Please close the top of a gripper's body and carry its motor there. The body is a tray, 224 mm wide and 54 mm deep. Datum: the middle of its rear edge, at rim height.

The rear wall has M3 threads 5.2 mm ahead of the datum, at 53 and 100 mm either side; a camera bracket shares the middle pair. The front is open for the fingers, 215.5 mm wide between the end walls; their slides pass 9 mm below the rim.

The motor's flat face must sit 9 mm above the rim, its shaft 31 mm ahead of the datum. A 15 mm pinion hub goes through. Four M3 threads in the face lie 24 mm left and 9 mm right of the shaft, 9 mm before and behind it. Inside, nothing may hang below the rim near the pinion.

A moving rack runs along the front, its back 51 mm ahead, from 2 to 8.5 mm below the rim. The pinion pushes it forward with 35 N, and it needs backing. Five leads must be tied 40 mm left, 7.5 mm behind the datum. One a year, outdoors.

Plate, motor feet, a backing wall and a cable eye in one piece: for a single copy that means sintered PA12, which needs no supports and is tough enough for the rubbing rack.

The plate is 3 mm thick and covers the tray. Four 9 mm bosses lift the motor 6 mm above it to the required height. Their screws come from below, and the heads sink through the plate into the bosses, so nothing stands out over the pinion. A 16 mm hole clears the hub.

Along the front a 2.4 mm lip hangs down 8 mm. It stands 0.6 mm behind the rack's back and catches it when the pinion pushes. It ends 1 mm above the passing slides, and closes part of the open front.

The screw holes at the rear are 4 mm for M3, to forgive the print's tolerance. The leads' eye is a ring with a 10 mm bore, on a lug from the rear edge. Two slots, 54 × 5 mm, lie near the front.

CAD program (OpenSCAD, mm):

```openscad
// Gripper cover. The datum, at the tray's rim, lies at z = 14; forward is -y, left is +x.

$fn = 96;
eps = 0.01;

clear_3 = 3.4;  // ISO 273
counterbore_3 = 6.5;
play = 0.3;  // on the diameter, where a print slides over another piece

// the ends of the leads' loop over the roll axis
lead_eye_bore = 10;
lead_eye_d = 15;
lead_eye_on_gripper = [40, 7.5];

palm_half = 112;
palm_deep = 54;
palm_top = 14;
palm_back = 10.4;
palm_cover = 3;
palm_lip = 51.6;
palm_corner = 3;
palm_cover_screws = [-100, -53, 53, 100];
palm_slots = [38, 92];
palm_slot_y = -46;
palm_slot_wide = 5;
palm_slot_corner = 2;

guide_y = -31;
guide_block = [45.4, 27, 10];  // MGN12H
jaw_open = 85;

pinion_foot = 6;
pinion_hub = 15;

grip_motor_z = 23;
grip_motor_screws = [for (i = [1, -1], j = [1, -1]) [7.5 + i * 16.5, guide_y + j * 9]];
grip_motor_boss = 9;

palm_inside = jaw_open + guide_block[0] / 2 + 0.05;  // the carriages stop on the end walls
cover_top = palm_top + palm_cover;


// A rectangle between two corners, its own corners rounded.
module rectangle(from, to, radius) {
    offset(r = radius)
        translate(from + [radius, radius])
            square(to - from - 2 * [radius, radius]);
}

// A ring that the leads are tied to, on a lug from the root.
module lead_eye(at, root_y) {
    difference() {
        union() {
            translate(at) circle(d = lead_eye_d);
            translate([at[0] - lead_eye_d / 2, root_y])
                square([lead_eye_d, at[1] - root_y]);
        }
        translate(at) circle(d = lead_eye_bore);
    }
}

module plate() {
    difference() {
        union() {
            rectangle([-palm_half, -palm_deep], [palm_half, 0], palm_corner);
            lead_eye(lead_eye_on_gripper, -palm_back / 2 );
        }
        for (side = [0, 1])
            mirror([side, 0])
                rectangle([palm_slots[0], palm_slot_y - palm_slot_wide / 2],
                          [palm_slots[1], palm_slot_y + palm_slot_wide / 2],
                          palm_slot_corner);
        translate([0, guide_y]) circle(d = pinion_hub + 1);
        for (x = palm_cover_screws)
            translate([x, -palm_back / 2]) circle(d = clear_3 + 2 * play);
    }
}

difference() {
    union() {
        translate([0, 0, palm_top])
            linear_extrude(palm_cover) plate();

        // backs the front rack
        translate([-(palm_inside - play), -palm_deep, pinion_foot])
            cube([2 * (palm_inside - play), palm_deep - palm_lip, palm_top - pinion_foot + eps]);

        for (p = grip_motor_screws)
            translate([p[0], p[1], cover_top - eps])
                cylinder(d = grip_motor_boss, h = grip_motor_z - cover_top + eps);
    }

    // Clearance holes from the heads' seats, with counterbores behind them.
    for (p = grip_motor_screws)
        translate([p[0], p[1], palm_top - eps]) {
            cylinder(d = clear_3, h = grip_motor_z - palm_top + 1);
            cylinder(d = counterbore_3, h = palm_cover + play + eps);
        }
}
```
